Two wishbones and a damper hang from a robot's welded tub by this piece. Positions are a, from the wheel axle toward the robot's near end, y from the centreline, and z from the ground. The tub wall's face is at y 100 and its lower edge at z 121, with M6 threads at (a, z) = (-39, 238), (19, 238), (-30, 135), (6, 135). The wishbones turn on 10 mm pins along a, at y 114, z 210 and 112. With their bush flanges the upper eyes fill a -73.5 to -50.5 and 30.5 to 53.5, the lower ones -49 to -24 and 30.5 to 53.5. Other plates steady the pins beyond each eye, except the lower eye at -49, which has nothing behind it. A kerb puts 2.5 kN across that eye. The damper's 24 mm eye sits at a -22 to 2 on an M8 screw at y 121, z 237, and pushes with 730 N. The tub is only true to 0.5 mm. Make 400 a year.

Since the tub is not true, this piece has to hold the pivots in line by itself. It is milled from 6061-T6 plate, and each wishbone's two lugs are reamed 10 mm in one pass.

A 6 mm back plate carries the lugs and takes the four wall screws. Three of the pin lugs are 13 mm thick. The fourth holds the pin that nothing backs. With 2.5 kN acting 12.5 mm outside it, a 13 mm seat would see about 190 MPa at its edge; at 18 mm it is about 115. The lower wall screws stand on both sides of this lug, and an M4 set screw from below keeps its pin in.

The lower pivots hang below the edge of the wall, so their lugs run 18 mm higher up the plate as gussets. Two 6 mm lugs hold the damper's screw from both sides.

CAD program (CadQuery, mm):

```python
"""Bracket B. It is drawn with x along a and then mirrored, so in the result x is -a; y and z are the brief's."""

import math
import cadquery as cq

LEAD_IN = 0.4
TUB_Y = 100
TUB_BOTTOM = 121
PIVOT_Y, LOWER_Z, UPPER_Z = 114, 112, 210
EYE_R = 10
PIN_D = 10
BUSH_FLANGE = 1
END_EYE = (31.5, 52.5)
UPPER_EYE = (-72.5, -51.5)
LOWER_EYE = (-48, -25)
DAMPER_A = -10
DAMPER_EYE = 24
DAMPER_TOP = (121, 237)
DAMPER_GAP = (DAMPER_A - DAMPER_EYE / 2, DAMPER_A + DAMPER_EYE / 2)
BRACKET_T, LUG_T, LOWER_LUG_T, DAMPER_LUG_T = 6, 13, 18, 6
BRACKET_SCREWS = [(-39, 238), (19, 238), (-30, 135), (6, 135)]  # a, z; the lower pair flanks the overhung pin's lug, where the floor stiffens the wall
SCREW_EAR_A, SCREW_EAR_TOP = -37, (138, 149)  # the bracket's ear for the first of that pair: its tip, and its height at tip and root
LOWER_IN, UPPER_IN = (PIVOT_Y, LOWER_Z), (PIVOT_Y, UPPER_Z)
END_LUG = (END_EYE[0] - BUSH_FLANGE - LUG_T, END_EYE[0] - BUSH_FLANGE)
UPPER_LUG, LOWER_LUG = [(eye[1] + BUSH_FLANGE, eye[1] + BUSH_FLANGE + thick) for eye, thick in ((UPPER_EYE, LUG_T), (LOWER_EYE, LOWER_LUG_T))]
DAMPER_LUGS = [(DAMPER_GAP[0] - DAMPER_LUG_T, DAMPER_GAP[0]), (DAMPER_GAP[1], DAMPER_GAP[1] + DAMPER_LUG_T)]

BRACKET_FACE = TUB_Y + BRACKET_T
BRACKET_LUGS = [(UPPER_IN, 0, [UPPER_LUG, END_LUG]), (LOWER_IN, 18, [LOWER_LUG, END_LUG]), (DAMPER_TOP, 0, DAMPER_LUGS)]  # pivot, height of its gusset, lugs
GUSSET_R = 5


def make_plate():
    """The wall plate; corners are (a, z), or (a, z, radius) where rounded."""
    foot, sill, top = LOWER_Z - EYE_R, TUB_BOTTOM + 4, DAMPER_TOP[1] + EYE_R
    corners = [(LOWER_LUG[0], foot), (LOWER_LUG[1], foot), (LOWER_LUG[1], sill, 7), (END_LUG[0], sill, 7), (END_LUG[0], foot), (END_LUG[1], foot),
               (END_LUG[1], top, 4), (UPPER_LUG[0], top, 4), (UPPER_LUG[0], 196, 4), (LOWER_LUG[0], 176, 8), (LOWER_LUG[0], SCREW_EAR_TOP[1], 6),
               (SCREW_EAR_A, SCREW_EAR_TOP[0], 4), (SCREW_EAR_A, sill, 4), (LOWER_LUG[0], sill, 5)]
    plate = (
        cq.Workplane("XZ", origin=(0, BRACKET_FACE, 0))
        .polyline([corner[:2] for corner in corners])
        .close()
        .extrude(BRACKET_T)
    )
    for a, z, radius in (corner for corner in corners if len(corner) == 3):
        middle = (a, TUB_Y + BRACKET_T / 2, z)
        plate = plate.edges(cq.selectors.NearestToPointSelector(middle)).fillet(radius)
    return plate


def make_lug(pivot, gusset, a0, a1):
    """A lug from a0 to a1, round about its pivot, with a hollow gusset above it if that has a height."""
    y, z = pivot
    low, high = z - EYE_R, z + EYE_R + gusset
    section = cq.Workplane("YZ", origin=(a0, 0, 0)).moveTo(TUB_Y, low).lineTo(y, low)
    if gusset:
        root_y = BRACKET_FACE + GUSSET_R
        heading = math.atan2(high - z, root_y - y) + math.asin((EYE_R + GUSSET_R) / math.hypot(root_y - y, high - z))
        out_y, out_z = math.sin(heading), -math.cos(heading)
        section = (
            section.threePointArc((y + EYE_R, z), (y + EYE_R * out_y, z + EYE_R * out_z))
            .lineTo(root_y - GUSSET_R * out_y, high - GUSSET_R * out_z)
            .tangentArcPoint((BRACKET_FACE, high), relative=False)
            .lineTo(BRACKET_FACE, high + 1)
        )
    else:
        section = section.threePointArc((y + EYE_R, z), (y, high))
    return section.lineTo(TUB_Y, high).close().extrude(a1 - a0)


def pivot_bore(pivot, lug):
    """A reamed bore from the lug's outer face through the end lug, with a lead-in."""
    r, depth = PIN_D / 2, END_LUG[1] - lug[0]
    return (
        cq.Workplane("XY", origin=(lug[0], *pivot))
        .polyline([(0, 0), (0, r + LEAD_IN), (LEAD_IN, r), (depth, r), (depth, 0)])
        .close()
        .revolve(360, (0, 0, 0), (1, 0, 0))
    )


bracket = make_plate()
for pivot, gusset, lugs in BRACKET_LUGS:
    for a0, a1 in lugs:
        bracket = bracket.union(make_lug(pivot, gusset, a0, a1))

screw_holes = cq.Workplane("XZ", origin=(0, BRACKET_FACE, 0)).pushPoints(BRACKET_SCREWS).circle(6.6 / 2).extrude(BRACKET_T)
damper_hole = cq.Workplane("YZ", origin=(DAMPER_LUGS[0][0], *DAMPER_TOP)).circle(8.2 / 2).extrude(DAMPER_EYE + 2 * DAMPER_LUG_T)
set_screw = cq.Workplane("XY", origin=(sum(LOWER_LUG) / 2, PIVOT_Y, LOWER_Z - EYE_R)).circle(4 / 2).extrude(6)

bracket = (
    bracket.cut(screw_holes)
    .cut(pivot_bore(UPPER_IN, UPPER_LUG))
    .cut(pivot_bore(LOWER_IN, LOWER_LUG))
    .cut(damper_hole)
    .cut(set_screw)
)

result = bracket.mirror("YZ")
```
